When a leg of a motion platform runs out too far, its piston meets this part first, and then a metal crush ring behind it gives way. Heights are from the top tip of the leg's tube.
- The tube is 110 mm in bore, with a 2 mm wider chamfer at its tip, and just under 116 outside there. The head screwed over it leaves a space 116 mm across and 3 high above the tip.
- The crush ring, 111.6 × 83 mm, lies on top of that space.
- An 80 mm rod slides through the middle.
- The piston, 109 mm across, arrives from below at up to 500 mm/s; its face is to meet the part 13 mm below the tip.
- The crush ring limits the force to 87 kN.
- A leg may be parked against it. It mustn't drop onto the piston.
- 216 are needed a year.

The crush ring takes the energy of a bad hit; this piece only has to soften contact and spring back after gentle ones. Polyurethane (TPU) of 92 Shore A does both. At 216 a year I turn it from tube stock and save a mould.

It is a plain ring, 106 mm outside and 82 inside. That leaves 2 mm to the tube and 1 mm to the rod, so it can bulge a little before it touches either. At 87 kN its 3,544 mm² see about 25 MPa, which only a full hit brings.

To keep it from falling, the top 3 mm widen to a lip of 115.6 mm, which hangs on the tube's tip and is held down by the crush ring. No screw or glue is needed. With 13 mm below the tip the ring is 16 mm high. A small chamfer takes the edge off the struck face.

The model, in OpenSCAD:

```openscad
// Upper buffer, drawn upside down: z = 0 is the top of its lip, 3 above the tube's tip, and z runs down to the struck face.

$fn = 192;

TUBE_PILOT = 116;
HIGH_BUFFER = [106, 82, 16];  // outside, bore, thickness
BUFFER_LIP_D = TUBE_PILOT - 0.4;  // the tube's top tip holds the lip
BUFFER_LIP = 3;

// From the lip to the face that is struck.
module buffer_profile(outside, bore, thickness) {
    polygon([
        [bore / 2, 0],
        [BUFFER_LIP_D / 2, 0],
        [BUFFER_LIP_D / 2, BUFFER_LIP],
        [outside / 2, BUFFER_LIP],
        [outside / 2, thickness - 1],
        [outside / 2 - 1, thickness],
        [bore / 2, thickness]
    ]);
}

module make_buffer(sizes) {
    rotate_extrude()
        buffer_profile(sizes[0], sizes[1], sizes[2]);
}

make_buffer(HIGH_BUFFER);
```
